We need the rear half of a display figure's torso, 12 a year, light, smooth and painted white, with a front half of the same form mirrored. Taking the waist as height 0 and the spine's axis as centre, the halves meet in the plane of that axis, where the front half is 148 mm wide at the waist, 374 mm at height 250 and 124 mm at the neck, height 471. It closes round a 133 mm spigot at the waist and a 106 mm one at the neck. Two 22 mm shoulder tubes leave sideways in the joint plane at height 291. Posts for M4 screws end 131 mm behind the axis at heights 215 and 285. It stands indoors under a case and bears only its own weight.

A large, thin, curved shell with no load suits vacuum forming, and as both halves share one form, a single raised tool serves 24 pulls a year. I use 4 mm ABS, which draws down to a wall of about 3 mm and takes paint well.

The sheet must come off the tool, so the form's widest line lies 7 mm beyond the joint plane. From the rim on, the shell only narrows. Its greatest depth is 134 mm, which puts the inner face on the posts at 131 mm.

The rim is trimmed 0.15 mm short, so the two halves don't force each other apart. Half-round notches from a 24 mm cutter leave 1 mm round each shoulder tube. The two screw holes are 5.5 mm for M4, since a formed shell varies more than the posts do.

The model, in CadQuery:

```python
"""Torso back."""

from math import hypot, radians, sin, sqrt
import cadquery as cq

TORSO_Y, WAIST_Z, NECK_Z = 290, 815, 1286
TORSO_ROWS = [(800, 52, 52), (815, 74, 74), (835, 98, 87), (860, 120, 99), (910, 153, 117), (965, 176, 129), (1020, 186, 134),
              (1065, 187, 134), (1110, 185, 134), (1165, 175, 127), (1214, 147, 112), (1253, 109, 91), (1286, 62, 62), (1298, 42, 50)]  # height, half width, half depth
SHELL_T = 3
SHELL_DRAFT = 7
SEAM = 0.15  # a trimmed rim stands off its neighbour by so much
BACK_SCREWS_Z = (1030, 1100)
SHOULDER = (203, TORSO_Y, 1106)
STUB_WAY = 24
CLEAR = {3: 3.4, 4: 4.5, 5: 5.5, 6: 6.6, 8: 9}
UP = cq.Vector(0, 0, 1)
FRONT = cq.Vector(0, -1, 0)


def torso_row(z):
    """Half width and half depth at height z, and their slopes, on curves through the rows that never overshoot them."""
    k = max(i for i, row in enumerate(TORSO_ROWS[:-1]) if row[0] <= max(z, TORSO_ROWS[0][0]))
    step = TORSO_ROWS[k + 1][0] - TORSO_ROWS[k][0]
    t, found = (z - TORSO_ROWS[k][0]) / step, []
    for c in (1, 2):
        rates = [(b[c] - a[c]) / (b[0] - a[0]) for a, b in zip(TORSO_ROWS, TORSO_ROWS[1:])]
        slopes = [rates[0], *(2 * p * q / (p + q) if p * q > 0 else 0 for p, q in zip(rates, rates[1:])), rates[-1]]
        a, b, p, q = TORSO_ROWS[k][c], TORSO_ROWS[k + 1][c], slopes[k] * step, slopes[k + 1] * step
        found.append(((1 + 2 * t) * (1 - t) ** 2 * a + t * (1 - t) ** 2 * p + t * t * (3 - 2 * t) * b + t * t * (t - 1) * q,
                      (6 * t * (t - 1) * (a - b) + (1 - t) * (1 - 3 * t) * p + t * (3 * t - 2) * q) / step))
    return found


def torso_body(wall=0, draft=SHELL_DRAFT):
    """The torso's form, less a wall, with z = 0 at the waist. Its widest line lies at y = -draft, so that the half at +y leaves its tool."""
    low, high, count = TORSO_ROWS[0][0], TORSO_ROWS[-1][0], 26
    rings = []
    for k in range(count):
        share = k / (count - 1)
        z = low + (high - low) * (share - 0.1 * sin(radians(360 * share)))  # closer where the form turns in
        a, b = (size - wall * hypot(1, slope) for size, slope in torso_row(z))
        rings.append(cq.Wire.makeEllipse(b + draft, a / sqrt(1 - (draft / (b + draft)) ** 2),
                                         cq.Vector(0, -draft, z - WAIST_Z), UP, xDir=FRONT))
    return cq.Workplane(obj=cq.Solid.makeLoft(rings))


def torso_shell():
    half = (
        cq.Workplane("XY")
        .box(500, 200 - SEAM, NECK_Z - WAIST_Z - 2 * SEAM, centered=(True, False, False))
        .translate((0, SEAM, SEAM))
    )
    # notches for the shoulder stubs
    notches = cq.Workplane("YZ", origin=(-250, 0, SHOULDER[2] - WAIST_Z)).circle(STUB_WAY / 2).extrude(500)
    return torso_body().intersect(half).cut(torso_body(SHELL_T)).cut(notches)


screws = (
    cq.Workplane("XZ", origin=(0, 150, 0))
    .pushPoints([(0, z - WAIST_Z) for z in BACK_SCREWS_Z])
    .circle(CLEAR[5] / 2)
    .extrude(100)
)

result = torso_shell().cut(screws)
```
